- Closes the front of a bed mover's column over its electrics; comes off for service and is wiped with disinfectant.
- Datums: the column's middle line, the floor, and the plane of the screw seats.
- Opening: 250 mm wide between side plates whose edges stand 3 mm ahead of the seats.
- Seats with M4 threads: 100 mm each side at 54 mm height, and 117 mm each side at 477 mm.
- Top: a flat lip in the seat plane from 645 to 664 mm. A drip edge hangs 4.2 mm in front of it, down to 655 mm; a foam seal behind that edge squeezes to 1.2 mm.
- Behind: terminal studs reach 5 mm ahead of the seat plane at 284 and 335 mm height, and a charger 2 mm, up to 606 mm; all within 87 mm of the middle.
- Below: the sill of the castors' outrigger, its top at 25 mm height.
- 120 a year; tooling must stay cheap.

A flat cover would touch the terminal studs, so the middle must stand forward. At 120 a year I vacuum form it from ABS over a one-sided tool; an injection mould this size would never pay.

The sheet is 3 mm, which fills the gap between lip and squeezed seal and brings the rim flush with the side plates. The field rises 10 mm and leaves 5 mm in front of the studs. Inside, its flat part reaches 95 mm each side, past the charger's 87 mm. A bevel 13 mm wide lets the sheet stretch evenly and come off the tool.

The cover is 248 mm wide, with 1 mm free at each side. Its top edge at 664 mm reaches 9 mm up behind the drip edge. The top is thus held without screws, and water runs off outside. To come off, the cover drops just over 9 mm; its lower edge at 38 mm has 13 mm free above the sill. Four 5 mm holes, drilled in a jig, give the M4 screws room for the plastic's growth in warmth.

The model, in FreeCAD:

```python
"""Front cover, lying on its back: x runs across from the column's middle line, y up from the cover's middle, 351 mm above the floor, and z forward from the plane of the screw seats."""

import math
import FreeCAD as App
import Part
from FreeCAD import Vector

SIDES = (-1, 1)
BRACKET_Z = (477, 285)
COVER_T, COVER_W, COVER_Z = 3, 248, (38, 664)
FIELD_W, FIELD_Z, FIELD_RISE, FIELD_BEVEL = 216, (68, 641), 10, 13
COVER_SCREWS = ((100, 54), (117, BRACKET_Z[0]))

COVER_MIDDLE = sum(COVER_Z) / 2
COVER_HOLES = [(s * x, z - COVER_MIDDLE) for s in SIDES for x, z in COVER_SCREWS]


def rounded_rectangle(width, height, radius, at):
    x, y = width / 2 - radius, height / 2 - radius
    centres = [(x, y), (-x, y), (-x, -y), (x, -y)]
    arcs = [
        Part.makeCircle(radius, at + Vector(cx, cy, 0), Vector(0, 0, 1), 90 * i, 90 * (i + 1))
        for i, (cx, cy) in enumerate(centres)
    ]
    edges = []
    for i, arc in enumerate(arcs):
        following = arcs[(i + 1) % 4]
        edges += [arc, Part.makeLine(arc.Vertexes[-1].Point, following.Vertexes[0].Point)]
    return Part.Wire(edges)


def cover_form(skin, margin=0, below=0):
    """The rim's plane and the raised field, skin above the forming tool."""
    shift = skin * math.tan(math.atan2(FIELD_RISE, FIELD_BEVEL) / 2)
    width, height = FIELD_W + 2 * shift, FIELD_Z[1] - FIELD_Z[0] + 2 * shift
    rim_w, rim_h = COVER_W + 2 * margin, COVER_Z[1] - COVER_Z[0] + 2 * margin
    rim = Part.makeBox(rim_w, rim_h, skin + below, Vector(-rim_w / 2, -rim_h / 2, -below))
    profiles = [
        rounded_rectangle(
            width - 2 * inset,
            height - 2 * inset,
            6 + shift,
            Vector(0, sum(FIELD_Z) / 2 - COVER_MIDDLE, skin + rise),
        )
        for rise, inset in ((0, 0), (FIELD_RISE, FIELD_BEVEL))
    ]
    form = rim.fuse(Part.makeLoft(profiles, True, True))
    top_edges = [e for e in form.Edges if abs(e.CenterOfMass.z - (skin + FIELD_RISE)) < 1e-3]
    return form.makeFillet(1.5 + skin, top_edges)


cover = cover_form(COVER_T).cut(cover_form(0, 5, 5))
for x, y in COVER_HOLES:
    cover = cover.cut(Part.makeCylinder(5 / 2, COVER_T, Vector(x, y, 0)))

result = cover
Part.show(result)
```
